We need 10 million a year of a throwaway cover that shuts a tissue chamber, 30.6 x 26.6 mm at its rim, lets reagents through openings of at most 1 mm, sinks, and survives xylene and 61 °C wax. All positions are from the chamber's centre and the rim's top face: a hook 10.2 mm wide, between two 1.7 mm notches, holds the hinge 16.9 mm behind and 1.6 mm down, where two seats face a sprung bead across a 1.0 mm gap; in front, a slot 12.8 mm wide runs from 16.2 to 17.8 mm, and its catch has an edge 16.55 mm out and 2.2 mm down, with a hollow beneath reaching back to 16.0 mm. Below the hinge, two cams stop the cover's rear edge when it is 192° open; each is 2 mm wide, starts 7.2 mm to the side of the middle, and has its rounded nose 16.8 mm behind and about 3.6 mm down. Gloved fingers should shut it with 15 N and open it with 10 N, a few times in all, and its front fastening must not stay strained while hot.

The latch decides most of this piece. A barb that overlaps the catch by 0.35 mm, on a 0.65 mm blade with a rigid root, would strain it by 1.5 x 0.65 x 0.35 / 2.33² = 6.3%. A window of 8.8 x 1.3 mm behind the blade leaves a 1.75 mm strip of plate at its root, which twists and shares the movement. The thumb tab joins one end of that strip, so lifting it swings the barb out. Shut, the barb as drawn lies 0.1 mm below the catch and carries no load in hot wax.

The hinge bar is 1.1 mm thick, 0.1 mm more than the gap at the bead, so it is pressed on to its seats. Its legs stand 10.8 mm apart, astride the hook.

Injection moulded acetal gives the spring, the density and the resistance needed. Steel through the window forms the barb, and a rear recess frees the bar, so two mould halves suffice. The plate is 0.9 mm thick, with 64 slots and crossed ribs.

CAD program (FreeCAD, mm):

```python
"""Lid. z = 0 is the plate's underside, which lies on the base's rim."""

import math
import FreeCAD as App
import Part
from FreeCAD import Vector


def lean(height, angle):
    return height * math.tan(math.radians(angle))


LENGTH = 40.8
WIDTH = 28.4
WALL = 0.9
DRAFT, STEEP_DRAFT = 1, 3
EDGE_R, CORNER_R = 0.3, 1.6
CHAMBER_W, CHAMBER_L = WIDTH - 2 * WALL, 30.6
LEDGE_W = 1.6
REAR_Y = CHAMBER_L / 2 + LEDGE_W
LABEL_Y = -18.5
SLOT_L, SLOT_W, SLOT_WEB = 5.2, 0.9, 1
SLOT_PITCH, SLOT_ROWS = 1.8, 8
RIB_W, RIB_H = 1.5, 0.8
GRID_W = RIB_W + 2 * (2 * SLOT_L + SLOT_WEB)
GRID_L = RIB_W + 2 * ((SLOT_ROWS - 1) * SLOT_PITCH + SLOT_W)
DIMPLE_D, DIMPLE_DEPTH = 2, 0.25
GATE_D, PIP_H = 0.7, 0.1
BAR_D, BAR_DEPTH, BAR_PLAY = 1.1, 1.6, 0.1
LEG_X, LEG_T = 5.4, 0.9
HINGE_Y = REAR_Y
LIP_T = 0.8
LIP_Y = HINGE_Y + BAR_D / 2 + BAR_PLAY
TAIL_Y = LIP_Y + LIP_T
CAM_X = 7.2
CAM_W = 2
BEVEL_L, BEVEL_H = 1, 0.5
LATCH_SLOT_Y = -16.2
BARB_DEPTH = 2.3
OVERLAP = 0.35
BARB_ANGLE = 85
CREST_Y, CREST_Z = LATCH_SLOT_Y, -BARB_DEPTH - OVERLAP / lean(1, BARB_ANGLE)
WINDOW_W, WINDOW_L, WINDOW_R = 8.8, 1.3, 0.4
BLADE_Y, BARB_W = -16.75, 7.8
BLADE_T, BLADE_L = 0.65, 2.8
BLADE_ROOT_R, BLADE_END_R = 0.2, 1.2  # the radii at its ends lead the load past the window's corners
PLATE = 0.9
EAR_Y = HINGE_Y - 0.2
TAB_W, TAB_L, TAB_R, TAB_T = 9.4, 3.8, 2.8, 1.1
RIM_H, RIM_PLAY = 1.7, 0.2
LEAD_IN = 0.5
RECESS_W = 12.8
MARK_DEPTH = 0.05
LID_BLADES = [((3, 1), (9.2, 0, -RIB_H)), ((1, 3), (0, 6.9, -RIB_H)), ((0.7, 3), (6.45, 11, 0))]
LID_PIN_D, LID_PINS = 1.8, [(x, -17.1) for x in (-9.6, 9.6)]


def across(points, width=2 * LENGTH):
    """A prism along x, centred, from its outline in y and z."""
    corners = [Vector(-width / 2, y, z) for y, z in points]
    return Part.Face(Part.makePolygon(corners + corners[:1])).extrude(Vector(width, 0, 0))


def along(points):
    """A prism along y, centred, from its outline in x and z."""
    corners = [Vector(x, -LENGTH, z) for x, z in points]
    return Part.Face(Part.makePolygon(corners + corners[:1])).extrude(Vector(0, 2 * LENGTH, 0))


def tapered_block(x, y, height, taper, radius=0, rounded=()):
    """A block on z = 0 that narrows away from it. The signs in rounded name the corners that get the radius."""
    inset = lean(abs(height), taper)

    def section(low, high):
        return [(low, 0), (high, 0), (high - inset, height), (low + inset, height)]

    block = across(section(*y)).common(along(section(*x)))
    for i, j in rounded:
        centre = Vector(x[i > 0] - i * radius, y[j > 0] - j * radius, 0)
        corner = Part.makeBox(2 * radius, 2 * radius, height, centre + Vector((i - 1) * radius, (j - 1) * radius, 0))
        cone = Part.makeCone(radius, radius - inset, height, centre, Vector(0, 0, 1), 90)
        cone = cone.rotated(centre, Vector(0, 0, 1), math.degrees(math.atan2(j, i)) - 45)
        block = block.cut(corner).fuse(cone)
    return block.removeSplitter()


def slots():
    """Four quarters of 2 x 8 slots between the ribs."""
    slot = tapered_block((-SLOT_L / 2, SLOT_L / 2), (-SLOT_W / 2, SLOT_W / 2), PLATE, STEEP_DRAFT)
    grid = []
    for i in (-1, 1):
        for j in (-1, 1):
            for column in (-0.5, 0.5):
                for row in range(SLOT_ROWS):
                    x = i * (GRID_W + RIB_W) / 4 + column * (SLOT_L + SLOT_WEB)
                    y = j * (GRID_L + RIB_W) / 4 + (row - (SLOT_ROWS - 1) / 2) * SLOT_PITCH
                    grid.append(slot.translated(Vector(x, y, 0)))
    return grid


def gate_dimple():
    """A hollow below z = 0. The pin gate breaks off in it, and leaves a pip that stays under the face."""
    points = [(0, 0), (0, PIP_H - DIMPLE_DEPTH), (GATE_D / 2, PIP_H - DIMPLE_DEPTH), (GATE_D / 2 + PIP_H, -DIMPLE_DEPTH),
              (DIMPLE_D / 2 - DIMPLE_DEPTH, -DIMPLE_DEPTH), (DIMPLE_D / 2, 0), (0, 0)]
    profile = Part.Face(Part.makePolygon([Vector(x, 0, z) for x, z in points]))
    return profile.revolve(Vector(0, 0, 0), Vector(0, 0, 1), 360)


def ejector_marks(blades, pin_d, pins):
    marks = []
    for (width, length), (x, y, z) in blades:
        for mark_x, mark_y in {(i * x, j * y) for i in (-1, 1) for j in (-1, 1)}:
            corner = Vector(mark_x - width / 2, mark_y - length / 2, z - MARK_DEPTH)
            marks.append(Part.makeBox(width, length, 2 * MARK_DEPTH, corner))
    for x, y in pins:
        marks.append(Part.makeCylinder(pin_d / 2, 2 * MARK_DEPTH, Vector(x, y, -MARK_DEPTH)))
    return marks


def latch_blade():
    """A short leaf, as wide as its window, with a barb that points rearward. The strip of plate at its root twists with it."""
    front, tip = BLADE_Y - BLADE_T, (BLADE_Y - lean(BLADE_L, DRAFT), -BLADE_L)
    neck = CREST_Z + (CREST_Y - BLADE_Y - lean(BARB_DEPTH, STEEP_DRAFT)) / lean(1, BARB_ANGLE)

    side = across([(BLADE_Y, EDGE_R), (front - EDGE_R, EDGE_R), (front - EDGE_R, 0), (front, 0),
                   (front + lean(BLADE_L, DRAFT), -BLADE_L), tip, (BLADE_Y, 0)])
    root = [e for e in side.Edges if (e.CenterOfMass - Vector(0, front, 0)).Length < 0.01]
    side = side.makeFillet(BLADE_ROOT_R, root)

    half = [(WINDOW_W / 2 - lean(BLADE_L, STEEP_DRAFT), -BLADE_L), (WINDOW_W / 2, 0), (WINDOW_W, 0), (WINDOW_W, PLATE)]
    face = along(half + [(-x, z) for x, z in reversed(half)])
    ends = [e for e in face.Edges
            if min((e.CenterOfMass - Vector(x, 0, 0)).Length for x in (-WINDOW_W / 2, WINDOW_W / 2)) < 0.01]
    face = face.makeFillet(BLADE_END_R, ends)

    barb = across([(BLADE_Y, 0), (BLADE_Y - BLADE_T / 2, 0), tip, (CREST_Y, CREST_Z),
                   (BLADE_Y - lean(neck, STEEP_DRAFT), neck)], BARB_W)
    return side.common(face).fuse(barb).removeSplitter()


def hinge_legs():
    """They grow out of the lid's rim, and end round the bar."""
    rim = (GRID_L + CHAMBER_L) / 4 - RIM_PLAY
    start, middle, end = [Vector(0, HINGE_Y + BAR_D / 2 * math.cos(math.radians(a)),
                                 -BAR_DEPTH + BAR_D / 2 * math.sin(math.radians(a))) for a in (-90, -32.5, 25)]
    lines = Part.makePolygon([end, Vector(0, EAR_Y, 0), Vector(0, rim, 0), Vector(0, rim, start.z), start])
    side = Part.Face(Part.Wire([Part.Arc(start, middle, end).toShape()] + lines.Edges))

    # The draft starts from the bar's middle
    top, foot = lean(BAR_DEPTH, DRAFT), lean(BAR_D, DRAFT)
    face = along([(LEG_X - top, 0), (LEG_X + LEG_T + top, 0),
                  (LEG_X + LEG_T - foot, -BAR_DEPTH - BAR_D), (LEG_X + foot, -BAR_DEPTH - BAR_D)])
    leg = side.extrude(Vector(LENGTH / 2, 0, 0)).common(face)
    return [leg, leg.mirror(Vector(0, 0, 0), Vector(1, 0, 0))]


def hinge_recess():
    """Room for the hook, from the bar's middle up."""
    front = CHAMBER_L / 2 - RIM_PLAY - lean(BAR_DEPTH, DRAFT)
    half = [(LEG_X, -BAR_DEPTH), (LEG_X + lean(BAR_DEPTH, DRAFT), 0), (RECESS_W / 2, PLATE)]
    face = along(half + [(-x, z) for x, z in reversed(half)])
    side = across([(front, -BAR_DEPTH), (TAIL_Y, -BAR_DEPTH), (TAIL_Y, PLATE),
                   (front - lean(BAR_DEPTH + PLATE, DRAFT), PLATE)])
    return face.common(side)


def ear_bevels():
    """Where the cams meet the lid, its rear edge is bevelled below."""
    side = across([(EAR_Y - BEVEL_L, 0), (EAR_Y + BEVEL_L, 0), (EAR_Y, BEVEL_H)])
    left, right = CAM_X - EDGE_R, CAM_X + CAM_W + EDGE_R
    inset = lean(PLATE, STEEP_DRAFT)
    bevel = side.common(along([(left, 0), (right, 0), (right - inset, PLATE), (left + inset, PLATE)]))
    return [bevel, bevel.mirror(Vector(0, 0, 0), Vector(1, 0, 0))]


def lid_window():
    return tapered_block((-WINDOW_W / 2, WINDOW_W / 2), (BLADE_Y, BLADE_Y + WINDOW_L), PLATE, -STEEP_DRAFT,
                         WINDOW_R, [(1, 1), (-1, 1), (-1, -1), (1, -1)])


def thumb_tab():
    tab = tapered_block((-WIDTH / 2, TAB_W - WIDTH / 2), (LABEL_Y - TAB_L, -CHAMBER_L / 2), TAB_T, STEEP_DRAFT,
                        TAB_R, [(-1, -1), (1, -1)])
    return tab.makeFillet(EDGE_R, [e for e in tab.Edges if e.CenterOfMass.z > TAB_T - 0.01])


# Plate with its raised thumb tab
lid = tapered_block((-WIDTH / 2, WIDTH / 2), (LABEL_Y, EAR_Y), PLATE, STEEP_DRAFT, CORNER_R, [(-1, 1), (1, 1)])
lid = lid.makeFillet(EDGE_R, [e for e in lid.Edges if e.CenterOfMass.z > PLATE - 0.01])
lid = lid.fuse(thumb_tab()).removeSplitter()

# Rim that enters the chamber and keeps tissue out of the joint, with a lead-in at the front and sides; ribs and slots
rim_x, rim_y = CHAMBER_W / 2 - RIM_PLAY, CHAMBER_L / 2 - RIM_PLAY
lead_z = LEAD_IN * math.cos(math.radians(DRAFT)) - RIM_H
lead_inset, foot_inset = lean(-lead_z, DRAFT), lean(RIM_H, DRAFT)
half = [(rim_x - foot_inset - EDGE_R, -RIM_H), (rim_x - lead_inset, lead_z), (rim_x, 0)]
rim = along(half + [(-x, z) for x, z in reversed(half)])
rim = rim.common(across([(-rim_y, 0), (rim_y, 0), (rim_y - foot_inset, -RIM_H),
                         (foot_inset + EDGE_R - rim_y, -RIM_H), (lead_inset - rim_y, lead_z)]))
rim = rim.cut(tapered_block((-GRID_W / 2, GRID_W / 2), (-GRID_L / 2, GRID_L / 2), -RIM_H, -DRAFT))
lid = lid.fuse(rim)
for width, length in (GRID_W + WALL, RIB_W), (RIB_W, GRID_L + WALL):
    lid = lid.fuse(tapered_block((-width / 2, width / 2), (-length / 2, length / 2), -RIB_H, STEEP_DRAFT))
lid = lid.removeSplitter().cut(slots())

# Latch, under the window through which the tool forms its barb
lid = lid.fuse(latch_blade()).removeSplitter()
lid = lid.cut(lid_window())

# Hinge bar on its legs
lid = lid.fuse(hinge_legs()).removeSplitter()
lid = lid.cut([hinge_recess()] + ear_bevels())
bar_l = 2 * LEG_X + LEG_T
bar = Part.makeCylinder(BAR_D / 2, bar_l, Vector(-bar_l / 2, HINGE_Y, -BAR_DEPTH), Vector(1, 0, 0))
lid = lid.fuse(bar).removeSplitter()

# Marks of the gate and the ejectors
lid = lid.cut(gate_dimple().translated(Vector(0, 0, PLATE)))
lid = lid.cut(ejector_marks(LID_BLADES, LID_PIN_D, LID_PINS))

result = lid.removeSplitter()
Part.show(result)
```
